Sheets like this one, 3.6 million a year, stack up to the 36 mm long magnetic core of a ten-pole servo rotor that turns at up to 6000 rpm and passes 3.81 N m to its shaft. About the shaft's axis, the core's seat is 14.05 h6 with a lengthwise groove 3 mm wide whose floor lies at radius 6.3. Two rows of ten magnets, each with a flat base 7.7 mm wide and 3 mm thick in the middle, are bonded round the core; the second row must stand 3 degrees round from the first to cancel cogging. Under 0.2 mm of banding tape they run in a 33 mm stator bore and need at least 0.4 mm of air.

Millions of flat, identical blanks mean a progressive die and 0.5 mm electrical steel strip, M400-50A. The bore is pierced at one station and the outline blanked at a later one, where pilots place the strip, so they run true to each other to about 0.02 mm.

The outline is a decagon with flats 12.85 mm from the axis. Magnet and tape bring that to 16.05, which leaves 0.45 mm of air in the 33 mm bore. Ribs 0.5 mm high between the flats leave seats 7.8 mm wide, so each magnet finds its place while the adhesive sets.

The flats are turned 1.5 degrees from the tab. Half the sheets go on turned over, which gives the 3 degrees between the rows from a single die.

The bore is 14 mm ±0.025, so it is 0.05 tight on the shaft and still 0.05 - 0.025 - 0.011 = 0.014 at the loosest. That grip carries the torque. The tab, 2.95 mm wide in the 3 mm groove, only sets the angle.

CAD program (build123d, mm):

```python
"""Rotor lamination."""

import math
from build123d import *

CORE_SEAT_D = 14
TAB_W = 2.95
TAB_TIP = 6.4
SHEET = 0.5
POLES = 10
SKEW = 3
CORE_APOTHEM, SEAT_HALF, RIB_H = 12.85, 3.9, 0.5


def polar(r, angle):
    return r * math.cos(math.radians(angle)), r * math.sin(math.radians(angle))


def turned(point, angle):
    """A point turned about the origin."""
    c, s = polar(1, angle)
    return point[0] * c - point[1] * s, point[0] * s + point[1] * c


def outline(corners, plane=Plane.XY):
    """A face through corners (x, y), or (x, y, radius) where the corner is rounded."""
    area = sum(a[0] * b[1] - b[0] * a[1] for a, b in zip(corners, corners[1:] + corners[:1]))
    with BuildSketch(plane) as face:
        Polygon(*[c[:2] for c in (corners if area > 0 else corners[::-1])], align=None)
        for x, y, radius in (c for c in corners if len(c) == 3):
            fillet(face.vertices().sort_by_distance((x, y, 0))[0], radius)
    return face.sketch


def rotor_outline():
    """Ten magnet seats with a small rib between each two, half the skew off the tab: the rear row's sheets are turned over."""
    seat = [(SEAT_HALF, CORE_APOTHEM + RIB_H), (SEAT_HALF, CORE_APOTHEM), (-SEAT_HALF, CORE_APOTHEM), (-SEAT_HALF, CORE_APOTHEM + RIB_H)]
    return [turned(p, k * 360 / POLES - SKEW / 2) for k in range(POLES) for p in seat]


def rotor_bore():
    with BuildSketch() as bore:
        Circle(CORE_SEAT_D / 2)
        with Locations((0, TAB_TIP + 1)):
            RectangleRounded(TAB_W, 2, 0.15, mode=Mode.SUBTRACT)
    return bore.sketch


with BuildPart() as sheet:
    extrude(outline(rotor_outline()), amount=SHEET)
    extrude(rotor_bore(), amount=SHEET, mode=Mode.SUBTRACT)

result = sheet.part
```
